Upper housing of a window cleaning robot, 50,000 a year. Datum: glass z=0, fan axis x=y=0; mm.
- Lower body: seam z=32; lobes R68 at x=±75, hollow flanks R310, waist 121; lip 1.7 high, 1.2 inside.
- Seven 2.9 screws from towers ending at z=37: (8,51); (127.1,−25.4), (125.2,29), (90,56), and these last three turned half a turn about the fan.
- Fan cap, 95 across, on z=65; 2.2 screws on R31 at 0/120/240°. Motor, 36 across, rises to z=65.3.
- Battery 58×52 at (77,5.5), top z=59.5, held down by a foam cushion under the roof.
- Panel board, top z=57; 2.2 screws (−63,±9.3), (−96,±19.3).
- Visible: button 16.5 at x=−52; lenses 5 at (−95,0/±11); window 19×40 at x=−78.5; tank face x=−26 to 9, y beyond −45.6.
- M8 socket, 7.2 across flats, facing +x at x=130, z=48; collar 11.
- Chimney R38.2 to z=62.7: close its 10 wide lead notches at 40/140/220/320° above the leads, which reach z=52.8; its openings span 33° to each side of ±y, and exhaust leaves there through 250 mm².
- Hold down rope pin 4×20, across a 12 wide slot: x=134.5, z=22.5. It drops in from the seam through a slot of its own, 4.5×21; close that above the rope's pocket, z=30.

At 50,000 a year this visible cover is an ABS moulding, parted at the seam. Roof and deck are 2 mm thick. Two cones rise over the lobes and a drum stands between them, so the height is spent only where parts need it.

The exhaust leaves through the drum's sides: four rows of three slots, 1.2 mm high, on each side, about 290 mm² together. A slide forms each side, and a third the socket's hole in a 14 mm wide recess that clears the collar.

A 44 mm hole lets the motor rise under the cap. Three cups, with their floors at z=59.5, take the cap's screw posts. Seven bosses reach down to the towers; the six tall ones are cored out above their pilot holes.

Four fingers drop to z=53 and close the chimney's notches above the leads. Two more end 0.3 mm over the rope pin. A 2 mm high rebate takes the lower body's lip.

The part in CadQuery (millimetres):

```python
"""Top shell."""

import math
import cadquery as cq

PAD_X, PAD_R = 75, 72.5  # the pads' axes lie at -PAD_X and +PAD_X
LOBE_R = 68
FLANK_R = 310
Z_SEAM = 32
Z_DECK = 48.5
Z_TOP = 65
Z_CAP = 69
CONE_FOOT_R, CONE_TOP_R = 68.4, 52
DRUM_FOOT_R, DRUM_TOP_R, DRUM_BLEND = 42.6, 41.6, 2
TOP_ROUND = 1.2
SHOULDER_ROUND = 0.8
VENT_H, VENT_MIDDLE, VENT_START = 1.2, 7.6, 11.6  # slot height; half angle of the middle slots; angle where the outer ones begin
VENT_ROWS = [(51.6, 21), (55.1, 24), (58.6, 27), (62.1, 30)]  # height, angle where the outer slots end
BUTTON_X, BUTTON_D = -52, 16.5
WINDOW_X, WINDOW_L, WINDOW_W = -78.5, 40, 19
LENS_X, LENS_PITCH, LENS_D = -95, 11, 5
HATCH_X0, HATCH_X1, HATCH_Y, HATCH_R = -26, 9, -45.6, 4  # where the tank shows through the top shell
RECESS_X, RECESS_W, RECESS_Z = 130, 14, 39.5  # recess for the power plug
NOTCH_W = 12
WALL, SIDE_WALL, DRAFT = 2, 2.2, 1
Z_CEILING = Z_TOP - WALL
BIG, SMALL = 2.9, 2.2  # thread-forming screws
PILOT, CLEAR, BOSS = {BIG: 2.3, SMALL: 1.8}, {BIG: 3.3, SMALL: 2.6}, {BIG: 6.4, SMALL: 5.2}
LIP_H = 1.7
Z_TOWER = 37
CAP_SCREW_R, Z_CUP, CAP_OPENING = 31, 59.5, 44
CHIMNEY_R = 38.2
CHIMNEY_T = 1.7
OUTLET_ANGLE = 33
LEAD_NOTCHES = (40, 140, 220, 320)
LEAD_NOTCH_W = 10
Z_FINGER = 53
BOARD_T = 1.6
Z_PANEL = 55.4
PANEL_SCREWS = [(-63, -9.3), (-63, 9.3), (-96, -19.3), (-96, 19.3)]
Z_SOCKET = 48
SOCKET_NECK = 8
SOCKET_FLATS = 7.2
ROPE_PIN_X = 134.5
Z_ROPE_PIN = 22.5
ROPE_PIN_D = 4
Z_ROPE_ROOF = 30


def body(grow, z0, z1):
    """Two lobes and the hollow flanks between them."""
    reach = LOBE_R + FLANK_R
    angle = math.asin(PAD_X / reach)
    x, y = PAD_X - (LOBE_R + grow) * math.sin(angle), (LOBE_R + grow) * math.cos(angle)
    waist, end = reach * math.cos(angle) - FLANK_R + grow, PAD_X + LOBE_R + grow
    return (
        cq.Workplane("XY", origin=(0, 0, z0))
        .moveTo(-x, -y)
        .threePointArc((0, -waist), (x, -y))
        .threePointArc((end, 0), (x, y))
        .threePointArc((0, waist), (-x, y))
        .threePointArc((-end, 0), (-x, -y))
        .close()
        .extrude(z1 - z0, taper=DRAFT)
    )


def posts(places, d, z0, z1, draft=DRAFT):
    """Round bosses or holes of diameter d at z0, which narrow toward z1."""
    return cq.Workplane("XY", origin=(0, 0, z0)).pushPoints(places).circle(d / 2).extrude(z1 - z0, taper=draft)


def slab(x0, x1, y0, y1, z0, z1, draft=DRAFT, r=0):
    """A block with corner radius r at z0, which narrows toward z1."""
    plan = cq.Sketch().rect(x1 - x0, y1 - y0)
    if r:
        plan = plan.vertices().fillet(r)
    return cq.Workplane("XY", origin=((x0 + x1) / 2, (y0 + y1) / 2, z0)).placeSketch(plan).extrude(z1 - z0, taper=draft)


def polar(r, *angles, about=(0, 0)):
    return [(about[0] + r * math.cos(math.radians(a)), about[1] + r * math.sin(math.radians(a))) for a in angles]


def both_ends(places):
    """Places at the +x end, and the same turned half a turn about the fan."""
    return [*places, *[(-x, -y) for x, y in places]]


def lean(height, draft=DRAFT):
    return height * math.tan(math.radians(draft))


def top_skin(depth=0.0):
    """The top shell's outer body, or the body that lies a depth under its surface."""
    slope = (CONE_FOOT_R - CONE_TOP_R) / (Z_TOP - Z_DECK)
    cone_r = lambda z: CONE_FOOT_R - slope * (z - Z_DECK) - depth * math.hypot(1, slope)
    drum_r = lambda z: DRUM_FOOT_R + (DRUM_TOP_R - DRUM_FOOT_R) * (z - Z_DECK) / (Z_TOP - Z_DECK) - depth
    deck, top = Z_DECK - depth, Z_TOP - depth

    skin = slab(-2 * PAD_X, 2 * PAD_X, -PAD_X, PAD_X, Z_SEAM, deck, 0)
    for x, r in ((-PAD_X, cone_r), (PAD_X, cone_r), (0, drum_r)):
        skin = skin.union(
            cq.Workplane("XZ", origin=(x, 0, 0))
            .polyline([(0, deck - 1), (r(deck - 1), deck - 1), (r(Z_CAP), Z_CAP), (0, Z_CAP)])
            .close()
            .revolve(360, (0, 0, 0), (0, 1, 0))
        )

    round_drum = lambda p: p.z < top and abs(p.y) > 1 and abs(math.hypot(p.x, p.y) - drum_r(p.z)) < 0.1
    skin = skin.edges().filter(lambda edge: round_drum(edge.positionAt(0.5))).fillet(DRUM_BLEND + depth)  # the drum blends into deck and cones
    skin = skin.intersect(body(-depth * SIDE_WALL / WALL, Z_SEAM, top))
    skin = skin.faces(">Z").edges().fillet(TOP_ROUND)
    if not depth:
        sides = skin.faces().filter(lambda face: face.BoundingBox().zmin < Z_SEAM + 1)
        skin = sides.edges().filter(lambda edge: Z_DECK - 1 < edge.Center().z < Z_TOP).fillet(SHOULDER_ROUND)
    return skin


def radial(angle, r0, r1, wide, z0, z1, draft):
    """A bar that points outward at an angle."""
    return slab(r0, r1, -wide / 2, wide / 2, z0, z1, draft).rotate((0, 0, 0), (0, 0, 1), angle)


RIGHT = (PAD_X, 0)
SHELL_SCREWS = [*both_ends(polar(58, -26, 30, 75, about=RIGHT)), (8, 51)]
CAP_SCREWS = polar(CAP_SCREW_R, 0, 120, 240)
LENSES = [(LENS_X, k * LENS_PITCH) for k in (-1, 0, 1)]


def vent_slots(side):
    """The slots on one side of the drum, cut outward."""
    across = lambda angle: DRUM_FOOT_R * math.sin(math.radians(angle))
    slots = cq.Workplane(cq.Plane(origin=(0, side * (DRUM_TOP_R - 9), 0), xDir=(-side, 0, 0), normal=(0, side, 0)))
    for z, end in VENT_ROWS:
        for a, b in ((-end, -VENT_START), (-VENT_MIDDLE, VENT_MIDDLE), (VENT_START, end)):
            slots = slots.pushPoints([((across(a) + across(b)) / 2, z)]).slot2D(across(b) - across(a), VENT_H)
    return slots.extrude(11)


def plug_recess(grow=0.0):
    wide = RECESS_W / 2 + grow + lean(Z_CAP - RECESS_Z)
    return slab(RECESS_X + RECESS_W / 2 - wide, 2 * PAD_X + 10, -wide, wide, Z_CAP, RECESS_Z - grow, r=1 + grow)


def hatch():
    return slab(HATCH_X0 - 0.2, HATCH_X1 + 0.2, -PAD_R - 0.2, HATCH_Y + 0.2, Z_SEAM - 1, Z_DECK + 0.3, 0.7, HATCH_R + 0.2)


def socket_hole(long=6):
    """A round hole with two flats."""
    section = cq.Sketch().circle((SOCKET_NECK + 0.3) / 2).rect(SOCKET_FLATS + 0.3, SOCKET_NECK + 1.3, mode="i")
    return cq.Workplane("YZ", origin=(RECESS_X - WALL - 1, 0, Z_SOCKET)).placeSketch(section).extrude(long)


def make_top_shell():
    room = (
        top_skin(WALL)
        .cut(plug_recess(WALL))
        .cut(posts(SHELL_SCREWS, BOSS[BIG] + 0.4, Z_TOP, Z_TOWER))
        .cut(posts(CAP_SCREWS, BOSS[SMALL] + 4.8, Z_TOP, Z_CUP - WALL))
        .cut(posts(PANEL_SCREWS, BOSS[SMALL], Z_TOP, Z_PANEL + BOARD_T))
    )
    shell = (
        top_skin()
        .cut(plug_recess())
        .cut(room)
        .cut(body(-1.05, Z_SEAM, Z_SEAM + LIP_H + 0.3))  # rebate for the lower body's lip
        .cut(hatch())
    )
    for side in (-1, 1):
        shell = shell.cut(vent_slots(side))
        y = side * (NOTCH_W / 2 + 1.5)
        shell = shell.union(
            slab(ROPE_PIN_X - 1.5, ROPE_PIN_X + 1.5, y - 1.3, y + 1.3, Z_ROPE_ROOF + 0.2, Z_ROPE_PIN + ROPE_PIN_D / 2 + 0.3, 0.7)
        )  # holds the rope pin down
    shell = shell.union(
        slab(ROPE_PIN_X - 1.7, ROPE_PIN_X + 1.7, -NOTCH_W / 2 - 3, NOTCH_W / 2 + 3, RECESS_Z - 1, Z_ROPE_ROOF + 0.2, 0.7)
    )  # shuts the slot by which the pin went in

    window = (
        cq.Workplane("XY", origin=(WINDOW_X, 0, Z_TOP))
        .slot2D(WINDOW_L + 0.3, WINDOW_W + 0.3, 90)
        .extrude(Z_CEILING - Z_TOP)
    )
    shell = (
        shell.cut(posts([(0, 0)], CAP_OPENING, Z_TOP, Z_CEILING, 0))
        .cut(posts([(BUTTON_X, 0)], BUTTON_D + 0.5, Z_TOP, Z_CEILING, 0))
        .cut(posts(LENSES, LENS_D + 0.2, Z_TOP, Z_CEILING, 0))
        .cut(window)
        .cut(posts(CAP_SCREWS, BOSS[SMALL] + 0.8, Z_TOP, Z_CUP))
        .cut(posts(CAP_SCREWS, CLEAR[SMALL], Z_CUP, Z_CUP - WALL, 0))
        .cut(posts(SHELL_SCREWS, PILOT[BIG], Z_TOWER, Z_DECK - WALL, 0))
        .cut(posts(SHELL_SCREWS[:-1], PILOT[BIG], Z_DECK - WALL, Z_TOWER + 16))  # cores out the tall bosses
        .cut(posts(PANEL_SCREWS, PILOT[SMALL], Z_PANEL + BOARD_T, Z_CEILING + 0.4, 0))
        .cut(socket_hole())
    )
    for angle in LEAD_NOTCHES:
        shell = shell.union(
            radial(angle, CHIMNEY_R - CHIMNEY_T, CHIMNEY_R - 0.3, LEAD_NOTCH_W - 0.2, Z_CEILING + 0.5, Z_FINGER, 0.7)
        )
    for angle in (middle + side * (OUTLET_ANGLE + 1.5) for middle in (90, 270) for side in (-1, 1)):  # ribs close the gap between chimney and drum
        shell = shell.union(radial(angle, CHIMNEY_R + 0.15, DRUM_TOP_R - 0.6, 1.3, Z_CEILING + 0.5, Z_FINGER, 0.7))
    return shell


result = make_top_shell()
```
